This is the hot cup that melts sugar and throws it out as threads, at 200 °C and 4,000 rpm. Heights are from its underside. A still induction coil, 84 mm across and 1,200 W, lies 3 mm below and must heat the cup directly. A carrier centres it with an 18 mm pipe, 20 mm tall, and has three M4 threads on a 28 mm circle for screws from above. Sugar of 0.5 mm grain flies out of the pipe 13 mm up. A lid 100 mm across, with three M3 screws on a 90 mm circle, closes the rim but leaves the middle open. A fan ring, 90 mm inside and 120 mm outside, is welded underneath. Only molten sugar may escape at the rim. The cup is rinsed after each serving and removed for washing. Quantity: 1,200 a year.

Induction works best in a magnetic metal, and wet sugar needs a stainless one, so the cup is ferritic stainless 430. It is turned from a slug, which keeps it round and balanced at 4,000 rpm; spinning stresses the rim by only about 3 MPa.

The cup is 100 mm across and 22 mm high. Its floor is 4 mm thick, so sugar from the pipe enters 9 mm above it. A slope leads from the floor into the 82 mm inner wall and leaves no sharp corner to scrub. The wall is 9 mm thick, enough for the lid's M3 threads and for the fan ring's weld.

Melt leaves through twelve slits milled into the rim under the lid, each 12 mm wide and 0.25 mm deep, half a grain. The lid's screws sit between them. The cup weighs about 0.6 kg and heats up in about 42 s before losses. PTFE coating sheds the sugar, and three screws free the cup.

CAD program (OpenSCAD, mm):

```openscad
// Spinner head. A cup of magnetic stainless steel with no wire to it: three screws free it for washing.

$fn = 96;
eps = 0.01;

CLEAR = 4.5;  // clearance hole for M4
HEAD_R = 50;
HEAD_H = 22;
COVER_SCREW_R = 45;
COVER_SCREW_D = 3;
COVER_SCREW_DEPTH = 10;
HEAD_FLOOR = 4;
HEAD_SCREW_R = 14;
SLITS = 12;
SLIT = [12, 0.25];  // the slits are finer than the sugar's grain
STANDPIPE = 18;

HEAD_OUT = [[HEAD_R, 0], [HEAD_R, HEAD_H]];
// from the rim down to the chamfered bore
HEAD_IN = [
    [41, HEAD_H],
    [41, HEAD_FLOOR + 4],
    [37, HEAD_FLOOR],
    [STANDPIPE / 2, HEAD_FLOOR],
    [STANDPIPE / 2, 0.4],
    [STANDPIPE / 2 + 0.4, 0]
];
SLIT_START = 180 / SLITS;

module polar(r, count, start = 0) {
    for (k = [0 : count - 1])
        rotate([0, 0, start + 360 * k / count])
            translate([r, 0, 0])
                children();
}

difference() {
    rotate_extrude($fn = 288)
        polygon(concat(HEAD_OUT, HEAD_IN));

    polar(HEAD_SCREW_R, 3, 30)
        translate([0, 0, -eps])
            cylinder(d = CLEAR, h = HEAD_FLOOR + 2 * eps);

    polar(COVER_SCREW_R, 3, 60)
        translate([0, 0, HEAD_H - COVER_SCREW_DEPTH])
            cylinder(d = COVER_SCREW_D, h = COVER_SCREW_DEPTH + eps);

    polar(COVER_SCREW_R, SLITS, SLIT_START)
        translate([-7, -SLIT[0] / 2, HEAD_H - SLIT[1]])
            cube([14, SLIT[0], SLIT[1] + eps]);
}
```
